All connections of an industrial robot enter through the rear wall of a box on its foot: a power socket (cutout 120 x 82 mm, flange 165 x 90, four M6 on 148 x 70), a signal socket (cutout 36 x 82, flange 44 x 115, four M4 on 32 x 103), an M16 air fitting, an M6 earth screw and six M10 push buttons, each of which releases the brake of one axis. The buttons' circuit board, 110 x 80 with M3 holes on 100 x 70, hangs behind them. The box's rim is 456 x 141 outside and 12 wide under a rubber gasket, with M5 threads every 80 mm along both long sides, 64.5 from the middle, and one at 221 on each short side; crews pull heavy plugs here, the shop is dusty, and 400 plates are needed a year.

This is a flat piece full of cutouts, so it is laser-cut from 3 mm steel sheet with no bends. Fourteen M5 screws at the rim's own spacing press the gasket.

The heavy power socket goes in the middle. The signal socket sits 115 mm to one side, which leaves 10.5 mm between the two flanges. Beyond it are the air fitting and the earth screw, at 170. The other side is left for the board, centred at 150, and its edge stays 12.5 mm clear of the power flange.

The buttons stand in two rows of three, 30 mm apart along the row and 32 between rows, inside the board's four screw holes. Board and buttons therefore come out with the plate as one unit. The six buttons look alike, and a wrong press can let the arm drop, so each has its axis number printed on the outside, over the paint. From the power socket outward, 1, 3 and 5 stand above the upper row, and 2, 4 and 6 below the lower one; the buttons are wired to the board in the same order. The numbers are 8 mm high and centred 16 mm from their buttons, which leaves 4 mm to a button's 16 mm collar.

Paint keeps off rust, but the earth point is masked, because the lead needs bare metal.

The model, in CadQuery:

```python
"""Connector plate."""

import cadquery as cq

CLEARANCE = {3: 3.4, 4: 4.5, 5: 5.5, 6: 6.6, 8: 9, 10: 11, 12: 13.5, 16: 17.5, 20: 22}
SHEET = 3
FOOT_UNDER = 3
BOX_HALF = 228
BOX_TOP = 144
BOX_WALL = 12
BOARD_SCREWS = (100, 70)
BOARD_Y = 150
POWER_SOCKET = dict(y=0, cutout=(120, 82), screws=(148, 70), m=6)  # size 48B
SIGNAL_SOCKET = dict(y=-115, cutout=(36, 82), screws=(32, 103), m=4)  # size 16B
AIR_INLET = (-170, 24)
EARTH_POINT = (-170, -28)
PORT_THREAD = 16


def rounded(width, height, radius, x=0, y=0):
    return (
        cq.Workplane("XY")
        .box(width, height, SHEET, centered=(True, True, False))
        .edges("|Z")
        .fillet(radius)
        .translate((x, y, 0))
    )


BOX_SIZE = (2 * BOX_HALF, BOX_TOP - FOOT_UNDER)
PLATE_SCREWS = [(y, s * (BOX_SIZE[1] - BOX_WALL) / 2) for y in range(-200, 201, 80) for s in (-1, 1)] + [(s * (BOX_HALF - 7), 0) for s in (-1, 1)]


def flat_corners(width, height, x=0):
    return [(x + i * width / 2, j * height / 2) for i in (-1, 1) for j in (-1, 1)]


# In the order of axes 1 to 6. Each number is printed on the outside, 8 high, centred 16 above an upper button or 16 below a lower one
BUTTONS = [(BOARD_Y + i * 30, j * 16) for i in (-1, 0, 1) for j in (1, -1)]
BOARD_POSTS = flat_corners(*BOARD_SCREWS, x=BOARD_Y)


def make_connector_plate():
    part = (
        rounded(*BOX_SIZE, 6)
        .faces(">Z")
        .workplane(origin=(0, 0, 0))
        .pushPoints(PLATE_SCREWS)
        .hole(CLEARANCE[5])
        .pushPoints(BUTTONS)
        .hole(10.4)
        .pushPoints(BOARD_POSTS)
        .hole(CLEARANCE[3])
        .pushPoints([AIR_INLET])
        .hole(PORT_THREAD + 0.5)
        .pushPoints([EARTH_POINT])
        .hole(CLEARANCE[6])
    )
    for socket in (POWER_SOCKET, SIGNAL_SOCKET):
        part = (
            part.cut(rounded(*socket["cutout"], 3, socket["y"]))
            .faces(">Z")
            .workplane(origin=(0, 0, 0))
            .pushPoints(flat_corners(*socket["screws"], x=socket["y"]))
            .hole(CLEARANCE[socket["m"]])
        )
    return part


result = make_connector_plate()
```
